Everything in the laser head is built up from this floor before its box is lowered on.

Origin: beam axis at the underside, x rearward, z up. The box starts at z = 6: outside x −38 to 61, y ±43, corners cut 5.5. Inside it is open from x −32 to 44, y ±37, front corners R30, rear R12, with a bay y ±24 running out rearward. Its M3 threads are at x −26 and 50, y ±31.

The works stand at z = 10. Optics block: M3 from below at x −10 and 4, y ±29; 3 mm pins at (−3, ±29). Belt motor: M3 from below at x 24.8 and 48.8, y ±19.5, sliding ±1.5. Sensor: M3 at (−24.5, ±7). Underneath: a Ø51 bearing collar with a Ø37 spigot and four M3 on Ø44.5, at 45° to x and y, and a pickup, M3 at (30, −31.5), lead at (21, −30).

Worst load: 700 N sideways, the limit of the slides' drives, 139 below. 40 a year.

The floor is milled from 6061: a 6 mm plate with a 4 mm raised spigot. The spigot follows the box's inside with 0.1 of play and locates it without pins. Where room and bay meet, two 7 mm reliefs clear the box's corners, which a round cutter could not.

The side load puts 700 × 139 = 97 N m on the collar's four screws, about 1120 N on each of the far pair as the collar tips on its rim. An M3 of class 8.8 bears 2900 N. Their heads sit in the full 10 mm with 6.6 of metal beneath. The 37 bore takes the side force itself.

Screws that come from below are counterbored, so the underside stays smooth. The motor's four holes are slots, 6.4 × 3.4, with slotted counterbores; the belt is tightened from outside with the box on.

The inside is milled first. The piece is then held by its spigot while the outer edge is bevelled 5.5.

The part in FreeCAD (millimetres):

```python
"""Head floor."""

import math

import FreeCAD as App
import Part
from FreeCAD import Vector

PITCH = {2: 0.4, 3: 0.5, 4: 0.7, 5: 0.8, 6: 1, 8: 1.25, 12: 1.5}
CLEAR = {2: 2.4, 3: 3.4, 4: 4.5, 5: 5.5, 6: 6.6, 8: 9}
SINK_D = {3: 6, 4: 8, 5: 10, 6: 11, 8: 15}
SINK = {m: m + 0.4 for m in SINK_D}
LEAD_IN = 0.5
BOX_X = (-38, 61)
BOX_W = 86
BOX_CHAMFER = 5.5
LID_T = 6
SPIGOT = 4
ROOM_X, ROOM_W, ROOM_R, BAY_W = (-32, 44), 74, (30, 12), 48
BOX_SCREWS = [(x, y) for x in (-26, 50) for y in (-31, 31)]
OPTICS_FEET, OPTICS_DOWELS = [(x, y) for x in (-10, 4) for y in (-29, 29)], [(-3, -29), (-3, 29)]
BELT_CENTRES = 36.77
BRIDGE_FEET = (12, 19.5)
HOME_SENSOR_X = -24.5
HOME_SENSOR_SCREWS = 7
PICKUP_AT, PICKUP_LEAD = (30, -31.5), (21, -30)
COLLAR_SPIGOT = 37
COLLAR_CIRCLE = 44.5
UP = Vector(0, 0, 1)
DOWN = Vector(0, 0, -1)


def both(size, middle=0):
    return middle - size, middle + size


def at_points(way, points, z):
    """Places on a face that looks along way."""
    return [(Vector(x, y, z), way) for x, y in points]


def circle_of(diameter, count=4, start=45):
    angles = [math.radians(start + 360 * k / count) for k in range(count)]
    return [(diameter / 2 * math.cos(a), diameter / 2 * math.sin(a)) for a in angles]


def drilled(d, depth, places):
    return [Part.makeCylinder(d / 2, depth, point, way * -1) for point, way in places]


def tapped(m, depth, places):
    """A blind thread, with its core hole two pitches deeper."""
    core = drilled(round(m - PITCH[m], 1), depth + 2 * PITCH[m], places)
    return drilled(m, depth, places) + core


def countersunk(d, mouth, places):
    return [Part.makeCone(mouth / 2, d / 2, (mouth - d) / 2, point, way * -1) for point, way in places]


def bored(d, depth, places):
    """An H7 seat with its lead-in."""
    return drilled(d, depth, places) + countersunk(d, d + 2 * LEAD_IN, places)


def reamed(d, depth, places):
    """A blind H7 hole, drilled 1 deeper."""
    return bored(d, depth, places) + drilled(d - 0.2, depth + 1, places)


def counterbored(m, thickness, places):
    return drilled(CLEAR[m], thickness, places) + drilled(SINK_D[m], SINK[m], places)


def slotted(length, width, depth, places):
    """Slots along x."""
    r = width / 2
    c = length / 2 - r
    slot = Part.Face(Part.Wire([
        Part.LineSegment(Vector(-c, -r, 0), Vector(c, -r, 0)).toShape(),
        Part.Arc(Vector(c, -r, 0), Vector(c + r, 0, 0), Vector(c, r, 0)).toShape(),
        Part.LineSegment(Vector(c, r, 0), Vector(-c, r, 0)).toShape(),
        Part.Arc(Vector(-c, r, 0), Vector(-c - r, 0, 0), Vector(-c, -r, 0)).toShape(),
    ]))
    return [slot.translated(point).extrude(way * -depth) for point, way in places]


HEAD_FLOOR = LID_T + SPIGOT
RELIEF_D, RELIEFS = 7, [(ROOM_X[1] + 1, y) for y in both(BAY_W / 2 + 1)]  # in the spigot's inside corners


def box_outline():
    (x0, x1), y, c = BOX_X, BOX_W / 2, BOX_CHAMFER
    corners = [
        (x0 + c, -y), (x1 - c, -y), (x1, -y + c), (x1, y - c),
        (x1 - c, y), (x0 + c, y), (x0, y - c), (x0, -y + c),
    ]
    points = [Vector(px, py, 0) for px, py in corners]
    return Part.Face(Part.makePolygon(points + points[:1]))


def room_block(height, z, play=0):
    """The room in the box, with the motor's bay open to the rear."""
    x0, x1 = ROOM_X[0] + play, ROOM_X[1] - play
    width = ROOM_W - 2 * play
    room = Part.makeBox(x1 - x0, width, height, Vector(x0, -width / 2, z))
    for x, r in zip((x0, x1), ROOM_R):
        corners = [e for e in room.Edges
                   if abs(e.CenterOfMass.x - x) < 0.01 and e.BoundBox.ZLength > height / 2]
        room = room.makeFillet(r - play, corners)
    bay_w = BAY_W - 2 * play
    bay = Part.makeBox(BOX_X[1] - play, bay_w, height, Vector(0, -bay_w / 2, z))
    return room.fuse(bay).removeSplitter()


def end_plate():
    """The plain plate: bevelled outside at z = 0, with a spigot that enters the box."""
    plate = box_outline().extrude(Vector(0, 0, LID_T))
    plate = plate.makeChamfer(BOX_CHAMFER, [e for e in plate.Edges if e.BoundBox.ZMax < 0.01])
    plate = plate.fuse(room_block(SPIGOT, LID_T, 0.1)).removeSplitter()
    for relief in drilled(RELIEF_D, SPIGOT, at_points(UP, RELIEFS, HEAD_FLOOR)):
        plate = plate.cut(relief)
    return plate


def bridge_feet():
    return [(x, y) for x in both(BRIDGE_FEET[0], BELT_CENTRES) for y in both(BRIDGE_FEET[1])]


holes = bored(COLLAR_SPIGOT, HEAD_FLOOR, at_points(DOWN, [(0, 0)], 0))
holes += counterbored(3, HEAD_FLOOR, at_points(UP, circle_of(COLLAR_CIRCLE), HEAD_FLOOR))
holes += counterbored(3, LID_T, at_points(DOWN, BOX_SCREWS, 0))
holes += counterbored(3, HEAD_FLOOR, at_points(DOWN, OPTICS_FEET, 0))
tension = at_points(DOWN, bridge_feet(), 0)  # the motor slides to tighten the belt
holes += slotted(CLEAR[3] + 3, CLEAR[3], HEAD_FLOOR, tension)
holes += slotted(SINK_D[3] + 3.5, SINK_D[3] + 0.5, SINK[3], tension)
home_sensor = [(HOME_SENSOR_X, y) for y in both(HOME_SENSOR_SCREWS)]
holes += drilled(3, HEAD_FLOOR, at_points(UP, home_sensor, HEAD_FLOOR))
holes += reamed(3, 4, at_points(UP, OPTICS_DOWELS, HEAD_FLOOR))
holes += tapped(3, 6.5, at_points(DOWN, [PICKUP_AT], 0))
holes += drilled(3.5, HEAD_FLOOR, at_points(DOWN, [PICKUP_LEAD], 0))

floor = end_plate()
for hole in holes:
    floor = floor.cut(hole)

result = floor.removeSplitter()
Part.show(result)
```
